Below a robot's touchscreen hangs a start button, which is also held down by hand while somebody pushes a dead robot. This part carries the button. The datum is the lower front edge of the screen housing, 244 mm wide. From that edge the housing's underside slopes down toward the rear at 19°.

An upright aluminium lip, 200 mm wide, has its front face 18 mm behind the edge and reaches from 9 to 53 mm below it. M4 screws come through the lip from behind, 85 mm to each side and 30 mm down. The button has an M22 × 1 thread 8 mm long, a 28 mm collar in front and a plug 4 mm deep behind. Its two leads go up into the housing at the middle.

Hands, rings and cleaning agents wear the front all day. 200 a year.

Paint would wear off where thumbs rest, so the panel is black acetal, coloured right through, milled from plate.

It lies flat on the lip and is 13 mm thick, so its front stays 5 mm behind the housing's edge, out of the way of knocks. The thickness also swallows the button's thread and plug, 12 mm together, and the lip behind needs no hole for the button. The button screws straight into the panel, 35 mm down.

The leads run up a groove in the back, 8 mm wide and 7 mm deep. The top starts 2.5 mm below the housing's front edge, which leaves about 0.4 mm to the sloping underside at the closest point. Behind that it is cut away at 30°, steeper than the 19° underside, so the gap widens toward the back. The M4 threads are 9 mm deep and stop short of the front face. At 240 mm the panel is slightly narrower than the housing, and its lower corners are cut off at a slant and rounded, since people brush past them.

CAD program (build123d, mm):

```python
"""Button panel.

The origin lies in the middle of the panel's width, level with the housing's lower front edge and 5 behind it, on the panel's front face; +y is up, +z points out of the front.
"""

from math import radians, tan
from build123d import *

SCREEN_W = 244
CHIN_H = 62
CHIN_D = 13
CHIN_GAP = 2.5
CHIN_CHAMFER = (28, 16)
START_DROP = 35
START_D = 22
CHIN_SLOPE = 30
CHIN_SCREWS = (170, 0, (0, -30))
CHIN_THREAD = 9
LEAD_WAY = (8, 7)
PITCH = {3: 0.5, 4: 0.7, 5: 0.8, 6: 1, 8: 1.25, 10: 1.5, 22: 1}
SUB = Mode.SUBTRACT


def outline(points, plane=Plane.XY):
    """A closed sketch through (u, v) corners; a third number rounds that corner."""
    area = sum(a[0] * b[1] - b[0] * a[1] for a, b in zip(points, points[1:] + points[:1]))
    with BuildSketch(plane) as sketch:
        Polygon(*[p[:2] for p in (points if area > 0 else points[::-1])], align=None)
        for p in points:
            if len(p) > 2 and p[2]:
                fillet(sketch.vertices().sort_by_distance((p[0], p[1], 0))[0], p[2])
    return sketch.sketch


def both_sides(half):
    """The corners of the right half, and their mirror image."""
    return half + [(-p[0], *p[1:]) for p in reversed(half)]


def corners(u0, u1, v0, v1, r=0):
    return [(u0, v0, r), (u1, v0, r), (u1, v1, r), (u0, v1, r)]


def grid(du, dv, at=(0, 0)):
    return [(at[0] + a * du / 2, at[1] + b * dv / 2) for a in ((-1, 1) if du else (0,)) for b in ((-1, 1) if dv else (0,))]


def prism(points, w0, w1, plane=Plane.XY, mode=Mode.ADD):
    """Extrudes an outline from w0 to w1 along the plane's normal."""
    extrude(outline(points, plane.offset(w0)), w1 - w0, dir=plane.z_dir, mode=mode)


def rounds(d, w0, w1, at=((0, 0),), plane=Plane.XY, mode=Mode.ADD):
    with BuildSketch(plane.offset(w0)) as sketch:
        with Locations(*at):
            Circle(d / 2)
    extrude(sketch.sketch, w1 - w0, dir=plane.z_dir, mode=mode)


def holes(d, w0, w1, at=((0, 0),), plane=Plane.XY):
    rounds(d, w0, w1, at, plane, SUB)


def blind_threads(size, depth, at, plane):
    """Tapped holes into the face that the plane lies on, drilled two pitches deeper."""
    holes(size, -depth, 0, at, plane)
    holes(size - PITCH[size], -depth - 2 * PITCH[size], 0, at, plane)


def facing(origin, normal, x_dir=(1, 0, 0)):
    return Plane(origin=origin, x_dir=x_dir, z_dir=normal)


CHIN_BACK = facing((0, 0, -CHIN_D), (0, 0, -1))
CHIN_THREADS = [(u, -v) for u, v in grid(*CHIN_SCREWS)]

x = SCREEN_W / 2 - 2
with BuildPart() as part:
    prism(both_sides([(x - CHIN_CHAMFER[0], -CHIN_H, 6), (x, CHIN_CHAMFER[1] - CHIN_H, 6), (x, -CHIN_GAP)]), -CHIN_D, 0)
    prism([(-CHIN_GAP, -1), (-CHIN_GAP, -CHIN_D), (-CHIN_GAP - (CHIN_D - 1) * tan(radians(CHIN_SLOPE)), -CHIN_D)], -x, x, Plane.YZ, SUB)
    holes(START_D, -CHIN_D, 0, [(0, -START_DROP)])
    prism(corners(-LEAD_WAY[0] / 2, LEAD_WAY[0] / 2, -START_DROP, 0), -CHIN_D, LEAD_WAY[1] - CHIN_D, mode=SUB)
    blind_threads(4, CHIN_THREAD, CHIN_THREADS, CHIN_BACK)

result = part.part
```
